Two of the four guide rollers under a small carriage run on pins that never need adjusting. This is that pin. Heights are from the carriage's underside.

- Carriage: aluminium, 10.1 mm thick, with an 8.0 mm through bore. The pin must stay in it for life.
- Above it lies a 5 mm plate, held at this point by a countersunk M5 x 12 screw that goes into the pin.
- Roller: bore 5, inner ring 9.75 long and 8.5 in diameter, its middle 6.9 below the underside. A thin M5 nut, 2.5 high, holds it.
- Nothing may reach lower than 17 mm.
- Load: 45 N along the pin, acting at the roller's groove 10.25 mm from its axis.
- Dry rooms. 800 pieces a year.

A pressed pin with a thread at each end is a turning job. I choose 303 stainless in 10 mm hexagon bar, because the collar then keeps its flats and a thin spanner can hold the pin while the nut is tightened.

The pilot is 8.03 mm, pressed into the 8.0 bore from below up to the collar. It ends 0.3 mm short of the carriage's top, so the plate seats on the carriage and its screw pulls the collar tight. The M5 thread inside leaves a wall of 1.5 mm.

The 2 mm collar sets the roller's height. Below it the journal is 4.99 mm. The thread's relief lies inside the roller, so the nut can clamp the inner ring fully. The pin ends 15.25 mm down.

The load bends the journal with 45 x 10.25 = 460 N mm, about 38 MPa.

The part in CadQuery (millimetres):

```python
"""Fixed stud. It is pressed in from below, up to its collar; the plate's screw goes into the pilot."""

import math

import cadquery as cq

LEAD_IN = 0.5
ROD_Z = 43
SLIP = 0.02
PRESS = 0.03
PLATE_Z = 60
STUD_D, STUD_HEX, STUD_COLLAR, STUD_SHORT = 8, 10, 2, 0.3
STUD_THREAD_DEEP = 9.3
STUD_OUT = 3.5
ROLLER_BORE = 5
ROLLER_HUB_B = 9.75
SLIDER_Z = ROD_Z + ROLLER_HUB_B / 2 + STUD_COLLAR


def turned(*outline):
    """The half section (radius, z) of a round piece."""
    return cq.Workplane("XZ").polyline(outline).close()


STUD_PILOT_L = PLATE_Z - SLIDER_Z - STUD_SHORT
STUD_RELIEF_D, STUD_RELIEF_L, STUD_UNDER = 3.8, 1.5, 0.5  # the thread ends so far inside the roller
FIXED_PILOT = STUD_D + PRESS
JOURNAL_D = ROLLER_BORE - SLIP / 2
STUD_TIP = -STUD_COLLAR - ROLLER_HUB_B - STUD_OUT


def journal(top):
    """The half section of a stud from top down, through the roller and its nut. The carriage's underside is z = 0."""
    relief = STUD_TIP + STUD_OUT + STUD_UNDER
    return turned((0, top), (JOURNAL_D / 2, top), (JOURNAL_D / 2, relief + STUD_RELIEF_L), (STUD_RELIEF_D / 2, relief + STUD_RELIEF_L),
                  (STUD_RELIEF_D / 2, relief), (5 / 2, relief), (5 / 2, STUD_TIP + LEAD_IN), (5 / 2 - LEAD_IN, STUD_TIP), (0, STUD_TIP))


collar = cq.Workplane("XY").polygon(6, STUD_HEX / math.cos(math.pi / 6)).extrude(-STUD_COLLAR)

result = (
    cq.Workplane("XY")
    .circle(FIXED_PILOT / 2)
    .extrude(STUD_PILOT_L)
    .faces(">Z")
    .edges()
    .chamfer(LEAD_IN)
    .union(collar)
    .faces(">Z")
    .workplane(origin=(0, 0, STUD_PILOT_L))
    .cskHole(5, 5 + 0.2, 90, depth=STUD_THREAD_DEEP)
    .union(journal(-STUD_COLLAR).revolve(360, (0, 0, 0), (0, 1, 0)))
)
```
